When a customer's control fails, our linear module's carriage runs into two soft buffers at the end of its travel. We need the piece that holds each buffer out from the end plate.

Take the plate's inner face as datum. The carriage's face must first touch the buffer 48 mm from it. The buffer is 12 mm across and 7 mm long, with a soft stem 5.4 mm in diameter and 5 mm long behind it. The post's line is 29 mm to the side of the screw's axis and 11 mm above it. The nut's flange, 48 mm in diameter, comes past on that axis and must not touch.

The plate is aluminium, 13 mm thick, and may be bored up to 11 mm deep. Peak load is about 2.3 kN per post, straight along it. There is no access for tools once the module is built. 4,000 a year.

The buffer takes 7 of the 48 mm, so the post is 41 mm long. Its line lies 31 mm from the screw's axis. With the flange's 24 mm radius, a 12 mm post clears it by 1 mm and is as wide as the buffer.

Aluminium 6061 is enough. The smallest ring under load is the buffer's seat, between the 11.2 mm chamfered rim and the 5.6 mm mouth of the hole: 2,300 N / 74 mm² = 31 MPa.

It is turned from 12 mm bar, so the outside needs no cut. A spigot, 6.025 mm in diameter and 7 mm long, presses into a 6 mm bore in the plate. The load only pushes it further home, so no screw is needed.

The hole for the stem is 5 mm in diameter, which grips the soft 5.4 mm stem. It is drilled 6 mm deep, 1 mm more than the stem, so the shoulder seats first.

The model, in CadQuery:

```python
"""Stop post."""

import math
import cadquery as cq

BASE_L = 1410
POST_D, POST_SPIGOT_D, POST_SPIGOT_L, POST_TIGHT = 12, 6, 7, 0.025
BUFFER_L = 7
BUFFER_STEM_D = 5
BUFFER_STEM_L = 5
STROKE = 1200
OVERTRAVEL = 2  # from each end of the stroke to the buffers
SLIDER_L = 110
FIRST_X = (BASE_L - STROKE) / 2 - OVERTRAVEL  # the carriage's middle when it meets the buffers
POST_L = FIRST_X - SLIDER_L / 2 - BUFFER_L


def point_of(d):
    """Length of a 118 degree drill's point."""
    return d / 2 / math.tan(math.radians(59))


def drilled(d, depth, lead_in):
    return (
        cq.Workplane("XZ")
        .polyline([
            (0, 0),
            (d / 2 + lead_in, 0),
            (d / 2, -lead_in),
            (d / 2, -depth),
            (0, -depth - point_of(d)),
        ])
        .close()
        .revolve(360, (0, 0), (0, 1))
    )


post = (
    cq.Workplane("XY")
    .circle(POST_D / 2)
    .extrude(POST_L)
    .union(cq.Workplane("XY").circle((POST_SPIGOT_D + POST_TIGHT) / 2).extrude(-POST_SPIGOT_L))
    .faces("<Z or >Z")
    .edges()
    .chamfer(0.4)
    .cut(drilled(BUFFER_STEM_D, BUFFER_STEM_L + 1, 0.3).translate((0, 0, POST_L)))
)

result = post
```
